Something must keep a 17 g motor from backing out of its open-ended cradle when a robot car is knocked about. Distances run backward from the motor's front face, in mm.

1. The motor's back is at 25. A bearing boss, 7 across and 1.8 long, stands out from its middle.
2. The cradle's two outer faces are 17.4 apart. Each has a hook in the middle, 5 wide and 1.5 high, with its holding face at 5.1 and a ramp down to 7.3.
3. Two solder tags, 2 wide and 0.3 thick, leave one flat side of the motor at 21, each 4.5 from the axis.
4. The deck lies 12 from the motor's axis, beside the hooks.
5. It goes on and comes off by hand, without tools. Once it is on, leads 1.2 thick are soldered to the tags outside it, and a cable tie 2.5 wide is drawn round motor, strap and leads at 14.7; that tie has to be cut before the strap comes off.
6. 20,000 a year.

To snap over two hooks by hand the part has to flex, so it is a U of 0.8 mm clear PET, laser-cut flat and bent hot at two corners with a 2.5 mm inner radius. PET bends far without cracking, and the flat blank needs no mould.

The U's base bears on the motor's back, with a 7.2 mm hole round the bearing boss. Its legs lie on the cradle's faces. A window of 3.2 x 6 mm in each leg drops over the hook. The window's edge sits 0.3 mm short of the holding face, which leaves enough play to snap in. Beyond it 2.7 mm of strip takes the pull.

The strap is 13 mm wide, so it stays clear of the deck. One leg has two slots of 3.2 x 1.5 mm for the solder tags, and the leg ends are rounded.

As drawn, the strap misses need 5. Its slots are closed, so once the leads are soldered on it stays strung on them, even with the tie cut, until they are unsoldered. A slit 0.8 mm wide must run from each slot to the end of the leg. The 0.3 mm tags slide out through it, the 1.2 mm leads can't sink into it from under the tie, and 1.1 mm of strip is left on each side of the window.

The part in OpenSCAD (millimetres):

```openscad
// Motor strap. The motor's axis runs along x at z = SPLIT; its front face is at x = BOX_BACK, and its back lies toward -x.

$fn = 96;
eps = 0.01;

PLAY = 0.2;
BOX_T = 18.8;
BOX_BACK = -26.3;
SPLIT = BOX_T / 2;
CRADLE_T = 17.4;
HOOK_X = -31.4;
HOOK_L = 2.2;
HOOK_W = 5;
HOOK_PLAY = 0.3;
CAN_L = 19.5;
END_CAP_L = 5.5;
REAR_BOSS = 7;
TAG_Y = 4.5;
TAG_Z = -21;
STRAP_T = 0.8;
STRAP_W = 13;
STRAP_BEND = 2.5;
STRAP_END = -28.4;
STRAP_CORNER = 2;

STRAP_BACK = BOX_BACK - CAN_L - END_CAP_L;  // where it bears on the motor
STRAP_WINDOW = [HOOK_L + 1, HOOK_W + 1];
TAG_SLOT = [3.2, 1.5];
WINDOW_X = HOOK_X + HOOK_PLAY - STRAP_WINDOW[0] / 2;

// The strap's outline from the side, with its two bends at the back.
module side(grow, end) {
    hull() {
        for (s = [1, -1])
            translate([STRAP_BACK + STRAP_BEND, SPLIT + s * (CRADLE_T / 2 - STRAP_BEND)])
                circle(STRAP_BEND + grow);
        translate([end - 1, SPLIT - CRADLE_T / 2 - grow])
            square([1, CRADLE_T + 2 * grow]);
    }
}

// The strap's outline from above, with rounded corners at its free ends.
module plan() {
    hull() {
        for (s = [1, -1])
            translate([STRAP_END - STRAP_CORNER, s * (STRAP_W / 2 - STRAP_CORNER)])
                circle(STRAP_CORNER);
        translate([STRAP_BACK - STRAP_T - 1, -STRAP_W / 2])
            square([1, STRAP_W]);
    }
}

difference() {
    intersection() {
        rotate([90, 0, 0])
            linear_extrude(STRAP_W + 2, center = true)
                difference() {
                    side(STRAP_T, STRAP_END + 1);
                    side(0, STRAP_END + 1 + eps);
                }
        translate([0, 0, SPLIT])
            linear_extrude(2 * BOX_T, center = true)
                plan();
    }

    translate([WINDOW_X, 0, SPLIT])
        cube([STRAP_WINDOW[0], STRAP_WINDOW[1], 2 * BOX_T + 2], center = true);

    for (s = [1, -1])
        translate([BOX_BACK + TAG_Z, s * TAG_Y, STRAP_T / 2])
            cube([TAG_SLOT[0], TAG_SLOT[1], 2 * STRAP_T], center = true);  // for the motor's tags

    translate([STRAP_BACK, 0, SPLIT])
        rotate([0, 90, 0])
            cylinder(r = (REAR_BOSS + PLAY) / 2, h = 4, center = true);
}
```
